Please design the hub that carries an encoder's glass disc on the end of a motor shaft. It also clamps the rear bearing's inner ring. Distances run from that ring's face toward the encoder.

- Bearing 6200: the shoulder on its inner ring must be 14.2 to 15 mm across.
- Shaft stub: 5.99 mm diameter, ending at 8, with an M3 thread 8 deep in its end. A flat 0.5 mm deep runs from 2 to 8 and sets the angle.
- Glass disc: 10 mm bore, 1 thick, seated at 13. Its tracks are centred optically to 0.005 mm before bonding.
- Ring magnet: 12 outside, 8 bore, 2 thick, from 15.3 to 17.3.
- A fixed dust ring with a 16 mm bore surrounds the hub from 9 to 10.5.

It turns at 3000 r/min and is fitted from behind. 20,000 a year.

The disc's seat has to run true to the bore. I turn sleeve and bore from bar, then hold the sleeve in a collet to cut the seat. 6061-T6 cuts quickly and adds little inertia.

The sleeve is 14.5 mm across, inside the bearing's limits and clear of the dust ring by 0.75 mm. Its 6 mm bore is 8.5 mm deep while the stub ends at 8. That 0.5 mm makes the M3 end screw pull the sleeve onto the bearing and not onto the shaft's end. The screw's head sits in a 6 mm recess on a 3 mm web.

A radial M3 hole at 5 mm takes a set screw onto the flat, which fixes the angle before the end screw is tightened.

The glass lies on a 16 mm table. Its spigot is 9.8 mm, so the disc can move 0.1 mm each way while its tracks are centred. Behind it a 7.94 mm nose and a shoulder place the magnet.

CAD program (CadQuery, mm):

```python
"""Disc hub. Z = 0 is the face of the bearing's inner ring, and Z runs toward the encoder.

Names that end in _AT count from the motor's mounting face, which lies 104 mm in front of that ring's face.
"""

import cadquery as cq

CLEAR = {2: 2.4, 2.5: 2.7, 3: 3.4}
REAR_BEARING, REAR_BEARING_AT = (10, 30, 9), 95  # 6200: bore, outside, width
REAR_BEARING_TO = REAR_BEARING_AT + REAR_BEARING[2]
STUB_D = 6
HUB_D = 14.5
HUB_FLANGE_D = 16
HUB_FLANGE_T = 1.5
HUB_BORE_L = 8.5
HUB_SEAT_AT = 115.5
HUB_SEAT_D = 6
SET_SCREW_AT = 109
CODE_ID = 10
CODE_AT = 117
CODE_PLAY = 0.2
COUNTER_ID = 8
COUNTER_T = 2
COUNTER_AT = 119.3
COUNTER_PLAY = 0.06


def half_section(*points):
    """A sketch to revolve about Z, from (diameter, z) corners."""
    return cq.Workplane("XZ").polyline([(d / 2, z) for d, z in points]).close()


SHAFT_EDGE = 0.3
HUB_L, HUB_SPIGOT_D, HUB_NOSE_D = COUNTER_AT + COUNTER_T - REAR_BEARING_TO, CODE_ID - CODE_PLAY, COUNTER_ID - COUNTER_PLAY
HUB_STEPS = [
    (HUB_NOSE_D - 2 * SHAFT_EDGE, HUB_L), (HUB_NOSE_D, HUB_L - SHAFT_EDGE), (HUB_NOSE_D, HUB_L - COUNTER_T), (HUB_SPIGOT_D - 2 * SHAFT_EDGE, HUB_L - COUNTER_T),
    (HUB_SPIGOT_D, HUB_L - COUNTER_T - SHAFT_EDGE), (HUB_SPIGOT_D, CODE_AT - REAR_BEARING_TO), (HUB_FLANGE_D, CODE_AT - REAR_BEARING_TO)]

neck, seat, edge = CODE_AT - HUB_FLANGE_T - REAR_BEARING_TO, HUB_SEAT_AT - REAR_BEARING_TO, SHAFT_EDGE
hub = half_section(
    (STUB_D + 2 * edge, 0), (HUB_D, 0), (HUB_D, neck), (HUB_FLANGE_D, neck), *reversed(HUB_STEPS), (HUB_SEAT_D, HUB_L), (HUB_SEAT_D, seat),
    (CLEAR[3], seat), (CLEAR[3], HUB_BORE_L), (STUB_D, HUB_BORE_L), (STUB_D, edge)).revolve(360, (0, 0, 0), (0, 1, 0))
set_screw = cq.Workplane("XZ", origin=(0, 0, SET_SCREW_AT - REAR_BEARING_TO)).circle(3 / 2).extrude(-HUB_D)

result = hub.cut(set_screw)
```
